Needed: 1,000 pistons a year for small double-acting air cylinders, two to each parts escapement.
- Cylinder: 16 mm bore, 21 mm from its floor to the bush that ends the stroke; travel 15 mm. The bore widens 1.7 mm short of the bush, and an air slit lies 0.4 to 1.4 mm above the floor. The seal must stay between them.
- Seal: X-ring, 12.42 mm bore, 1.78 mm section.
- Rod: 5 mm shank with a 4 mm stud, riveted over 3 mm behind its shoulder. The rivet head grows to 5.6 mm and must not stand out.
- Bumpers: nitrile washers 11 × 1.5 mm with a 5 mm hole, one glued to each face.
- Pressure up to 6.9 bar; landing blows up to 840 N.
- The rod's bush gives 0.1 mm of radial freedom, so the piston may not bind.

Travel leaves 6 mm for hub and bumpers. Two bumpers take 3 mm, and the hub takes the other 3 mm. Around the hub the piston is 4 mm long, so each bumper lies in a dish 0.5 mm deep and 11.1 mm wide, which centres it for gluing.

The outside is 15.75 mm, clear of the bore, so the piston rides on its X-ring. The groove is 2 mm wide with a 12.85 mm root, which squeezes the ring by about 12%. It sits in the middle of the length and keeps the ring clear of the slit and of the widened bore.

I turn it from phosphor bronze, with lands, groove, bore and the rod's seating face cut in one chucking, so that seal and rod share an axis. The countersink at the back is 0.8 mm deep and takes the rivet flush, so the bumper lies flat over it.

CAD program (FreeCAD, mm):

```python
"""Piston. From its rear face along X."""

import FreeCAD as App
import Part
from FreeCAD import Vector

LEAD = 0.3  # lead-in chamfers
EDGE = 0.15  # broken edges
BORE_D = 16
PISTON_D, PISTON_L = BORE_D - 0.25, 4  # it rides on its seal, clear of the bore
RING_ROOT_D = 12.85
RING_GROOVE_W = 2
BUMPER_D = 11
DISH_D, DISH_DEPTH = BUMPER_D + 0.1, 0.5  # their seats
HUB_L = PISTON_L - 2 * DISH_DEPTH
STUD_D, RIVET_H = 4, 0.8  # riveted into the piston's countersink
FORWARD = Vector(1, 0, 0)
BACK = Vector(-1, 0, 0)


def hole(part, at, way, d, depth, lead=0.0):
    """The part with a hole in it, with a chamfer of lead at its mouth."""
    part = part.cut(Part.makeCylinder(d / 2, depth, at, way))
    if lead:
        part = part.cut(Part.makeCone(d / 2 + lead, d / 2, lead, at, way))
    return part


def groove(part, x, width, root_d):
    """The part with a seal's groove round it."""
    at = Vector(x, 0, 0)
    ring = Part.makeCylinder(root_d, width, at, FORWARD)
    ring = ring.cut(Part.makeCylinder(root_d / 2, width, at, FORWARD))
    return part.cut(ring)


# The seal's groove, a dish for each bumper, and the rivet's countersink
piston = Part.makeCylinder(PISTON_D / 2, PISTON_L, Vector(0, 0, 0), FORWARD)
piston = piston.makeChamfer(LEAD, [e for e in piston.Edges if isinstance(e.Curve, Part.Circle)])
piston = groove(piston, (PISTON_L - RING_GROOVE_W) / 2, RING_GROOVE_W, RING_ROOT_D)
piston = hole(piston, Vector(0, 0, 0), FORWARD, DISH_D, DISH_DEPTH)
piston = hole(piston, Vector(PISTON_L, 0, 0), BACK, DISH_D, DISH_DEPTH)
piston = hole(piston, Vector(DISH_DEPTH, 0, 0), FORWARD, STUD_D, HUB_L / 2, RIVET_H)
piston = hole(piston, Vector(DISH_DEPTH + HUB_L, 0, 0), BACK, STUD_D, HUB_L / 2, EDGE)

result = piston
Part.show(result)
```
